- Steadies the free end of a sliding shaft inside a telescope tube, and meets the end buffers.
- Tube: 41 mm bore, carbon fibre.
- Shaft end: 16 mm across, M8 thread with its mouth bored out to 8.5 mm. A hollow countersunk M8 screw holds this part on.
- Sliding band: split PTFE ring, 40.9 mm outside, 37.9 mm inside, 4 mm wide.
- Buffers on both sides: foam rings, 41 mm outside, 20 mm bore.
- Stroke 350 mm, at up to 3.6 m/s. Air must pass from one side to the other.
- Worst load: 1.8 kN from the buffer, toward the shaft.
- The screw must clamp this part, and not seat on the shaft.
- 200 a year.

The disc must slide on the band alone, so I make it 40 mm across, with 0.5 mm of air to the tube all round. A groove 4 mm wide holds the band, with a 1.5 mm rim on each side; that makes the disc 7 mm thick.

A recess 2 mm deep centres it on the shaft. The countersink ends just above that recess, and the screw's head draws the disc down on the shaft's end.

The buffer presses outside the shaft, so the disc bends at the shaft's edge, where the countersink leaves 3.9 mm. With 1.8 kN about 7.5 mm further out, a plain strip there would see some 106 MPa. 7075-T6 carries that easily and adds little to the moving mass.

Four 4 mm holes on a 28 mm circle let the air through. Everything but these holes is turned in line with the bore.

The part in CadQuery (millimetres):

```python
"""Guide disc."""

import cadquery as cq

EDGE = 0.5  # lead-in chamfers
M8_CLEAR = 9
TUBE_BORE = 41
SHAFT_D = 16
GUIDE_D, GUIDE_T, GUIDE_RECESS, GUIDE_VENT_R, GUIDE_VENT_D = 40, 7, 2, 14, 4
BAND_W = 4
BAND_T = 1.5
BAND_PLAY = 0.1
BAND_ROOT_D = TUBE_BORE - BAND_PLAY - 2 * BAND_T


def guide_inside():
    """From the countersink down to the recess for the shaft."""
    sink, hole, recess = 9.1, M8_CLEAR / 2, SHAFT_D / 2 + 0.02
    return [(sink, GUIDE_T), (hole, GUIDE_T - sink + hole), (hole, GUIDE_RECESS), (recess, GUIDE_RECESS), (recess, 0)]


r = GUIDE_D / 2
disc = (
    cq.Workplane("XZ")
    .polyline([*guide_inside(), (r - EDGE, 0), (r, EDGE), (r, GUIDE_T - EDGE), (r - EDGE, GUIDE_T)])
    .close()
    .revolve(360, (0, 0, 0), (0, 1, 0))
)
band_groove = (
    cq.Workplane("XY", origin=(0, 0, (GUIDE_T - BAND_W) / 2))
    .circle(GUIDE_D / 2)
    .circle(BAND_ROOT_D / 2)
    .extrude(BAND_W)
)
disc = (
    disc.cut(band_groove)
    .faces(">Z")
    .workplane(origin=(0, 0, GUIDE_T))
    .polarArray(GUIDE_VENT_R, 0, 360, 4)
    .hole(GUIDE_VENT_D)
)

result = disc
```
